Design the plate that joins an ROV's two side walls and carries its equipment. x is across, y aft from mid-length.

- Walls: inner faces x ±178; M4 screws at y -160, -112, 60, 158, 212; slots 45.5 x 8.5 x 4.5 deep at y -65, 110.
- Hung below, M4: rods (±122, -112); hull saddles (±32, 42 and 152); sonar (±14, -192 and -134); hangers (±63, -150 and -112); anode (76, 208).
- On top: M4 thruster brackets (±34, -8 and 28); M4 tether clevis (±27, 226 and 240), base 70 x 26; M6 posts (±145, ±160).
- M3 pylon below: 19 mm square about (-154, -60).
- Thruster outlets, 84 mm across, enter from above at (±112, 10).
- Hood nose: hollow, radius 134 about (0, -345).

Foam lies flat on top. The tether pulls up with 1,000 N. Salt water; keep it light. 25 yearly.

A flat plate with many openings suits laser cutting, with threads and countersinks added afterwards. I choose 6061-T6, 8 mm thick. An M4 thread in the edge then keeps 2 mm of metal on each side.

The tether's pull bends the plate across 356 mm. At the centre, 106 mm of width carries it: 1,000 · 356 / 4 / (106 · 8² / 6) = 79 MPa, well under yield.

Tenons 4 mm long locate the deck in both walls. A tongue at the stern, 76 mm wide, carries the clevis, while the bow edge follows the hood's hollow. Two 92 mm wells clear the thruster outlets by more than 3 mm all round.

Screws for rods, saddles and sonar go in from above and are countersunk, so the foam lies flat. Hangers and brackets screw into threads in the deck and need no nuts. Windows between the mounting points take out weight and let water drain.

The model, in CadQuery:

```python
"""Deck."""

import math
import cadquery as cq

PITCH = {2: 0.4, 2.5: 0.45, 3: 0.5, 4: 0.7, 5: 0.8, 6: 1, 10: 1.5, 14: 2}
TAP_DRILL = {2: 1.6, 2.5: 2.05, 3: 2.5, 4: 3.3, 5: 4.2, 6: 5, 10: 8.5, 14: 12}
CLEAR = {2: 2.4, 2.5: 2.9, 3: 3.4, 4: 4.5, 5: 5.5, 6: 6.6}
DRILL_POINT = 140
RUN_OUT = 3  # pitches of drilled hole under a blind thread
SUNK = 2.24  # head of a countersunk screw, in diameters
WIDTH = 380
PLATE_T = 12
BAY = WIDTH / 2 - PLATE_T
ROD_X = 122
ROD_Y = -112
DECK_T = 8
DECK_FRONT, DECK_REAR = -220, 227
DECK_SCREWS_Y, DECK_THREAD = (-160, ROD_Y, 60, 158, 212), 13
TABS_Y, TAB_L, TAB_DEPTH = (-65, 110), 36, 4  # tenons that locate the deck
DECK_WINDOWS = [(-50, 50, -102, -20), (-50, 50, 52, 140), (-132, -62, -102, -46), (62, 164, -102, -46)]  # x0, x1, y0, y1
DECK_WINDOW_PAIRS = [(26, 164, -203, -171), (26, 164, -141, -121), (62, 164, 68, 146), (96, 164, 170, 194)]
DECK_WINDOW_R = 8
DECK_ANODE = (76, 208)
SCOOP_R = 134
SCOOP_Y = 211
POST_X = 145
POST_Y = 160
PAD_X = 50
PAD_PITCH = 19
BRACKET_PAD_Z = 24
BRACKET_HOLE_X = 28
BRACKET_PITCH = 36
VERTICAL_X, VERTICAL_Y, WELL_D = 112, 10, 92
LATERAL_Y = -60
SADDLES_Y = (42, 152)
SADDLE_SCREW_X = 32
HANGER_SCREW_X = 63
HANGER_SCREWS_Y = (-150, ROD_Y)
SONAR_SCREWS_X = 14
SONAR_SCREWS_Y = (-192, -134)
TETHER_Y = 233
CLEVIS_BASE = (70, 26, 6)
CLEVIS_SCREWS = (54, 14)
SIDES = (-1, 1)


def grid(dx, dy, x=0, y=0):
    return [(x + i * dx / 2, y + j * dy / 2) for i in SIDES for j in SIDES]


def drilled_depth(d, depth):
    return depth + RUN_OUT * PITCH[d]


def tapped(d, depth):
    """The room of a blind thread, from z = 0 down."""
    core, deep = TAP_DRILL[d] / 2, drilled_depth(d, depth)
    tip = deep + core / math.tan(math.radians(DRILL_POINT / 2))
    return (
        cq.Workplane("XZ")
        .polyline([(0, 0), (d / 2, 0), (d / 2, -depth), (core, -depth), (core, -deep), (0, -tip)])
        .close()
        .revolve(360, (0, 0), (0, 1))
    )


def rounded_plate(x, y, length, width, radius):
    """A plate of the deck's thickness with rounded corners, centred on (x, y)."""
    return (
        cq.Workplane("XY", origin=(x, y, 0))
        .box(length, width, DECK_T, centered=(True, True, False))
        .edges("|Z")
        .fillet(radius)
    )


ROD_SPOTS = [(s * ROD_X, ROD_Y) for s in SIDES]
POST_SPOTS = [(s * POST_X, e * POST_Y) for e in SIDES for s in SIDES]
SADDLE_SPOTS = [(s * SADDLE_SCREW_X, y) for y in SADDLES_Y for s in SIDES]
SONAR_SPOTS = [(s * SONAR_SCREWS_X, y) for y in SONAR_SCREWS_Y for s in SIDES]
PYLON_SPOTS = grid(PAD_PITCH, PAD_PITCH, BRACKET_PAD_Z - BAY, LATERAL_Y)
HANGER_SPOTS = [(s * HANGER_SCREW_X, y) for s in SIDES for y in HANGER_SCREWS_Y]
BRACKET_SPOTS = grid(2 * (VERTICAL_X - PAD_X - BRACKET_HOLE_X), BRACKET_PITCH, 0, VERTICAL_Y)
CLEVIS_SPOTS = grid(*CLEVIS_SCREWS, 0, TETHER_Y)
DECK_SUNK = ROD_SPOTS + SADDLE_SPOTS + SONAR_SPOTS
DECK_TAPPED = HANGER_SPOTS + BRACKET_SPOTS + [DECK_ANODE]
DECK_DRILLED = {CLEAR[3]: PYLON_SPOTS, CLEAR[4]: CLEVIS_SPOTS, CLEAR[6]: POST_SPOTS}
DECK_EDGE_THREADS = [((s * BAY, y, DECK_T / 2), (s, 0, 0)) for s in SIDES for y in DECK_SCREWS_Y]


def deck_blank():
    """The deck as the laser leaves it."""
    tongue, end = CLEVIS_BASE[0] / 2 + 3, TETHER_Y + CLEVIS_BASE[1] / 2
    stern = [(tongue, DECK_REAR), (tongue, end), (-tongue, end), (-tongue, DECK_REAR)]
    tongue_roots = cq.selectors.BoxSelector(
        (-tongue - 1, DECK_REAR - 1, -1), (tongue + 1, DECK_REAR + 1, DECK_T + 1)
    )
    blank = (
        cq.Workplane("XY")
        .polyline([(-BAY, DECK_REAR), (-BAY, DECK_FRONT), (BAY, DECK_FRONT), (BAY, DECK_REAR)] + stern)
        .close()
        .extrude(DECK_T)
    )
    blank = blank.edges("|Z").edges(tongue_roots).fillet(4)
    blank = blank.edges("|Z and >Y").fillet(3)
    blank = blank.edges("|Z and (<X or >X)").fillet(2)

    for y in TABS_Y:
        blank = blank.union(rounded_plate(0, y, 2 * (BAY + TAB_DEPTH), TAB_L, 1))
    for x0, x1, y0, y1 in DECK_WINDOWS + DECK_WINDOW_PAIRS + [(-b, -a, c, d) for a, b, c, d in DECK_WINDOW_PAIRS]:
        blank = blank.cut(rounded_plate((x0 + x1) / 2, (y0 + y1) / 2, x1 - x0, y1 - y0, DECK_WINDOW_R))

    scoop = cq.Workplane("XY").center(0, -SCOOP_Y - SCOOP_R).circle(SCOOP_R).extrude(DECK_T)
    wells = (
        cq.Workplane("XY")
        .pushPoints([(s * VERTICAL_X, VERTICAL_Y) for s in SIDES])
        .circle(WELL_D / 2)
        .extrude(DECK_T)
    )
    return blank.cut(scoop).cut(wells)


deck = (
    deck_blank()
    .faces(">Z")
    .workplane(origin=(0, 0, 0))
    .pushPoints(DECK_SUNK)
    .cskHole(CLEAR[4], SUNK * 4, 90)
)
for d, holes in ((4, DECK_TAPPED), *DECK_DRILLED.items()):
    deck = deck.faces(">Z").workplane(origin=(0, 0, 0)).pushPoints(holes).hole(d)

thread = tapped(4, DECK_THREAD).val()
for at, way in DECK_EDGE_THREADS:
    place = cq.Location(cq.Plane(origin=at, xDir=(0, 1, 0), normal=way))
    deck = deck.cut(cq.Workplane(obj=thread.moved(place)))

result = deck
```
